Two battery packs feed a drone's eight motors through a pair of conductors potted in the hub. This is the upper, positive one. Radii and angles count from the hub's axis.

- Main switches at 0° and 180° clip on between radius 72 and 99 mm, through notches 47 mm wide.
- Eight motor outlets stand at 22.5° and every 45° on. Their 6 mm plus pins are soldered at radius 46; their 6 mm minus pins pass at radius 58.
- Four small outlets stand at 45° and every 90° on, with 3 mm pins: plus at radius 17, minus at 27.
- Minus pins need 2 mm of clearance all round.
- The tray is 140 mm across its inner flats.
- Current: 360 to 400 A in hover, from one pack if the other fails; 1,000 A for seconds from both, with peaks of 1,200 A.
- 100 a year.

A disc with two opposite tabs gives every outlet a short, wide path, and one flat cut makes it all. Copper carries the current in little height and takes solder.

The tabs measure 44 × 2 mm, or 88 mm². The narrowest section lies just inside each of them, at the two nearest minus holes: 34.4 mm of copper between the holes and 3 mm outside each make 40.4 × 2 mm, or 81 mm². It carries up to 2.5 A/mm² in hover, 5.0 when one pack feeds everything, and 6.2 for the seconds at full thrust, with peaks of 7.4. The tabs reach radius 96, so each switch grips 24 mm.

The disc's radius is 66 mm. That leaves 3 mm of copper outside the outermost holes and 4 mm to the tray's flats for resin.

Plus pins get holes of 6.2 and 3.2 mm for solder. Minus pins pass through 10 and 7 mm, which gives the 2 mm asked for. The piece is laser-cut, tumbled to take off burrs that could pierce the insulation, and tinned for soldering.

The part in build123d (millimetres):

```python
"""Plus busbar."""

from build123d import *

ARM_STEP = 45
BODY_TURN = ARM_STEP / 2  # the nose points between two arms; in the body's frame it points to -y
BUS_R = 66
BUS_T = 2
BUS_TAB = (44, 96)
PIN_PLAY = 0.2
PIN_GAP = 2
OUTLET_R = 52
OUTLET_PINS = (6, 12)
SMALL_OUTLET_R = 22
SMALL_PINS = (3, 10)
AUX_TURNS = (45, 135, 315, 225)  # small outlets for the two pumps and the two power modules
ARM_TURNS = [ARM_STEP * k - BODY_TURN for k in range(8)]  # in the body's frame
Z = Vector(0, 0, 1)


def turned(point, angle):
    return tuple(Vector(*point).rotate(Axis.Z, angle))[:2]


def rod(d, start, along, length, mode=Mode.ADD):
    with Locations(Plane(Vector(start), z_dir=along)):
        Cylinder(d / 2, length, align=(Align.CENTER, Align.CENTER, Align.MIN), mode=mode)


def hole(d, start, along, length):
    rod(d, start, along, length, Mode.SUBTRACT)


def bus_pins(s):
    """Diameter and place of the outlets' plus pins (s = -1) or minus pins (s = 1)."""
    return [(d, turned((r + s * apart / 2, 0), a)) for r, (d, apart), turns in ((OUTLET_R, OUTLET_PINS, ARM_TURNS), (SMALL_OUTLET_R, SMALL_PINS, AUX_TURNS)) for a in turns]


def bus_outline(rim=0, soldered=(), passing=()):
    """A disc with a tab for each main switch. Plus lies on minus, so that their magnetic fields cancel."""
    with BuildSketch() as plan:
        Circle(BUS_R + rim)
        RectangleRounded(2 * (BUS_TAB[1] + rim), BUS_TAB[0] + 2 * rim, 3)
        for pins, play in ((soldered, PIN_PLAY), (passing, 2 * (PIN_GAP - rim))):
            for d, point in pins:
                with Locations(point):
                    Circle((d + play) / 2, mode=Mode.SUBTRACT)
    return plan.sketch


def plus_busbar_outline():
    return bus_outline(0, bus_pins(-1), bus_pins(1))


outline = plus_busbar_outline()
thickness = BUS_T
holes = ()

with BuildPart() as piece:
    extrude(outline, thickness, dir=Z)
    for d, (x, y) in holes:
        hole(d, (x, y, 0), Z, thickness)

result = piece.part
```
